The yoke of a drone's camera gimbal holds a ball of 30.5 mm radius between two tilt drives, one of them a plain idler, and turns with the roll motor behind it. The rim of the ball's flat front stands out to 31.3 mm from its middle, and the ball tilts 164 degrees down and 160 up. From the ball's middle, the drives' cases, 26 mm across, end in flat faces 31.2 mm to each side, with three M1.6 threads at 6.3 mm radius, one of them straight up, a hole for leads 7.3 mm straight down, and a 7 mm bearing seat. The roll motor's cup lies 40 mm behind, with a 9 mm spigot and two M2 threads 9 mm to left and right. A loose stop ring, 0.3 to 2.7 mm behind the cup's face, has to be pushed at 16.8 to 18.2 mm radius. Thin cables run from the roll axis to both drives and must be laid in. The nose leaves a round room of 39.6 mm radius at 14 mm behind the middle, 36.7 at 23.5 and 32.8 at 31. The ball weighs about 110 g. Flexing blurs pictures. 300,000 a year.

Stiffness matters more than strength here, so I use a deep channel section with a lid. The yoke is a U, 15 mm high, whose inside radius of 31.7 mm clears the round of the ball by 1.2 mm, and the rim of its front by 0.4 mm as that tilts past. Its outside follows the nose's room.

The U is hollow from below: cables are laid into the channel, and a separate lid then closes it. The lid is polycarbonate, glued in, and far too soft to make a metal box of the U; but even the bare channel gives by well under 0.01 mm at the tilt axis under the ball's 1.1 N. The channel's roof is 1.4 mm thick. Its 1.5 degrees of draft let the die's core out.

Aluminium A380 die casts such thin walls at this volume. Casting alone won't align three drives, so their faces are milled. The round cheeks, 9 mm in radius and 1.3 mm thick, are drilled and reamed in one jig: a 6.97 mm hole for a locating ring on the tilt axis, screw holes and a lead hole.

A 30.6 mm wide pad meets the roll cup, with a 9 mm hole for its spigot. A small lug beside the pad reaches 2.6 mm back and pushes the stop ring.

The model, in build123d:

```python
"""Yoke."""

import functools
import math
from build123d import *

SIDES = (1, -1)
PRESS = 0.03
BALL_SIDE = 25.7
ROLL_Y = -40
TILT_X = 21.9
YOKE = [(36, -9.6), (37.8, -12.5), (38, -16.5), (35.2, -23.3), (29.5, -31), (20, -37.9), (13, -39.5)]
YOKE_R, YOKE_H, CHEEK_T, CHEEK_R = 31.7, 7.5, 1.3, 9
SMALL = dict(cup=21.6, cup_bore=20, floor=1.6, rim=6.2, spigot=7, stator=16.6, stack=2.4, gap=2, tower=9.2, plate=7.2, back=9.3, skirt=4.3,
             case=26, shaft=4, hollow=2.4, bearing=7, width=2, screw=1.6, cup_pcr=6.5, case_pcr=6.3, collar=0.8, float=0)
LARGE = dict(cup=30, cup_bore=28, floor=2, rim=8.2, spigot=9, stator=24, stack=3.6, gap=2.4, tower=12.6, plate=9.4, back=12, skirt=3,
             case=34.6, shaft=6, hollow=3.8, bearing=10, width=2.5, screw=2, cup_pcr=9, case_pcr=10.5, collar=0, float=0)
ROLL_PAD_X = 15.3  # half the width of the roll motor's pad on the yoke, whose corners keep the stop ring on the cup
YOKE_BACK_T = 2  # under the heads of the roll motor's screws
CHEEK_X, PILOT_HOLE = TILT_X + SMALL["back"], SMALL["bearing"] - PRESS


def slope(degrees):
    return math.tan(math.radians(degrees))


def polar(r, degrees):
    return r * math.cos(math.radians(degrees)), r * math.sin(math.radians(degrees))


def block(x0, x1, y0, y1, z0, z1):
    return Solid.make_box(abs(x1 - x0), abs(y1 - y0), abs(z1 - z0), Plane((min(x0, x1), min(y0, y1), min(z0, z1))))


def cone(root, tip, d, draft=0):
    """A round from root to tip, d across at the tip and drafted toward the root."""
    way = Vector(tip) - Vector(root)
    plane = Plane(root, z_dir=way)
    if draft:
        return Solid.make_cone(d / 2 + way.length * slope(draft), d / 2, way.length, plane)
    return Solid.make_cylinder(d / 2, way.length, plane)


def cut(*tools):
    add(tools, mode=Mode.SUBTRACT)


def keep(tool):
    add(tool, mode=Mode.INTERSECT)


def facing(face, z, way):
    return Pos(0, 0, z) * (face if face.normal_at().Z * way > 0 else -face)


def plan(points, z, way=1, r=0):
    """A sketch of straight lines at height z that looks up (1) or down (-1), its corners rounded by r."""
    face = Face(Wire.make_polygon([(x, y, 0) for x, y in points]))
    return facing(face.fillet_2d(r, face.vertices()) if r else face, z, way)


def drawn(sketch, amount, taper=0):
    """A sketch extruded with draft; a negative taper widens it."""
    prism = Solid.extrude(sketch, sketch.normal_at() * amount)
    walls = [f for f in prism.faces() if abs(f.normal_at().dot(sketch.normal_at())) < 0.5]
    return prism.draft(walls, Plane(sketch), taper) if taper else prism


def both_ways(points, height, taper=0.7):
    """An outline extruded up and down from the parting at z = 0, with draft."""
    return drawn(plan(points, 0, 1), height, taper).fuse(drawn(plan(points, 0, -1), height, taper))


def corners(x0, x1, y0, y1):
    return [(x0, y0), (x1, y0), (x1, y1), (x0, y1)]


def frame(origin, x, z, side=1):
    """A frame given for the right side, or its counterpart on the left."""
    origin, x, z = (Vector(side * v.X, v.Y, v.Z) for v in map(Vector, (origin, x, z)))
    return Location(Plane(origin, x_dir=x, z_dir=z))


def point(place, x=0, y=0, z=0):
    return (place * Pos(x, y, z)).position


def cup_screws(size):
    return [polar(size["cup_pcr"], a) for a in (0, 180)]


def case_screws(size):
    return [polar(size["case_pcr"], a) for a in (0, 120, 240)]


def lead_hole(size):
    return polar(size["case_pcr"] + 1, 180)


def yoke_outline(z, outer, inner, way=1, hollow=False):
    """The yoke's plan at height z, set in from its outside and its inside."""
    curve = [Vector(x, y, z) for x, y in YOKE]
    curve = [p - Vector(p.X, p.Y + 5, 0).normalized() * outer for p in curve[2 * hollow:]]
    curve += [Vector(0, YOKE[-1][1] - 0.2 + outer, z)]
    front = (-14.4 if hollow else YOKE[0][1]) - inner
    curve[0] = Vector(curve[0].X, front, z)
    r = YOKE_R + inner
    shoulder, cheek, flank = -13.3 - inner, CHEEK_X + 0.3 + inner, BALL_SIDE + 1.7 + inner
    notch = [] if hollow else [Vector(cheek, front, z), Vector(cheek, shoulder, z), Vector(flank, shoulder, z)]
    bends = [curve[0], *notch, Vector(math.sqrt(r * r - front * front), front, z) if hollow else Vector(flank, -math.sqrt(r * r - flank * flank), z)]
    left = lambda points: [Vector(-p.X, p.Y, z) for p in points]
    edges = [Edge.make_spline(curve + left(curve[-2::-1])), Edge.make_three_point_arc(bends[-1], (0, -r, z), left(bends)[-1])]
    edges += [Edge.make_line(p, q) for line in (bends, left(bends)) for p, q in zip(line, line[1:])]
    return facing(Face(Wire(edges)), 0, way)


def yoke_channel(gap=0, top=YOKE_H - 1.4):
    return Solid.make_loft([yoke_outline(z, 2.1 + gap + lean, 1.4 + gap + lean, hollow=True).outer_wire()
                            for z, lean in ((-YOKE_H - 0.5 * (not gap), 0), (top, (top + YOKE_H) * slope(1.5)))], ruled=True)


def cheek_frame(side):
    """A tilt drive's frame: z outward from the back of its cup, x up."""
    return frame((TILT_X, 0, 0), (0, 0, 1), (1, 0, 0), side)


def cheek_holes():
    """Each hole that is drilled in the yoke's cheeks and elbows: its mouth, its way in, its size and its depth."""
    holes = []
    for side in SIDES:
        outer = SMALL["back"] + CHEEK_T
        holes += [(point(cheek_frame(side), x, y, outer), Vector(-side, 0, 0), d, CHEEK_T + 0.6) for x, y, d in [(*p, 1.8) for p in [*case_screws(SMALL), lead_hole(SMALL)]] + [(0, 0, PILOT_HOLE)]]
        holes.append((Vector(side * 34, YOKE[0][1], 0), Vector(0, -1, 0), 2.4, 8))
    return holes


def yoke_cheek(side, cast):
    """The face that bears on the motor case is milled."""
    with BuildPart() as cheek:
        with BuildSketch(Plane.YZ.offset(side * (CHEEK_X - cast))):
            Circle(CHEEK_R)
            Polygon((0, 6.2), (-11, 6.5), (-11, -6.5), (0, -6.2), align=None)
        extrude(amount=side * 3)
        keep(both_ways(corners(side * (CHEEK_X - 0.45), side * (CHEEK_X + CHEEK_T + 0.04), -20, 20), CHEEK_R + 1))
    return cheek.part


@functools.cache
def make_yoke(cast=False):
    with BuildPart() as yoke:
        loft([yoke_outline(z, outer, inner) for z, outer, inner in ((-YOKE_H, 1, 0.25), (-5, 0.15, 0.15), (0, 0, 0), (4.5, 0.15, 0.15), (YOKE_H, 1.6, 0.25))], ruled=True)
        cut(yoke_channel())
        add([yoke_cheek(side, cast) for side in SIDES])
        add([both_ways(corners(-ROLL_PAD_X, ROLL_PAD_X, ROLL_Y - 0.4, ROLL_Y + 1.7), YOKE_H - 1.7),  # the roll motor's pad
             block(-18.2, -16.8, ROLL_Y - 2.6, ROLL_Y + 2.2, -2.95, 2.95)])  # pushes the stop ring
        if not cast:
            cut(block(-ROLL_PAD_X - 1, ROLL_PAD_X + 1, ROLL_Y - 1, ROLL_Y, -9, 9), *(cone(mouth - inward, mouth + inward * depth, d) for mouth, inward, d, depth in cheek_holes()),
                *(cone((x, ROLL_Y - 1, z), (x, ROLL_Y + 4, z), d) for x, z, d in [(0, 0, LARGE["spigot"]), *((*p, 2.2) for p in cup_screws(LARGE))]),
                *(cone((x, -28, z), (x, ROLL_Y + YOKE_BACK_T, z), 4.4) for x, z in cup_screws(LARGE)))
    return yoke.part


result = make_yoke()
```
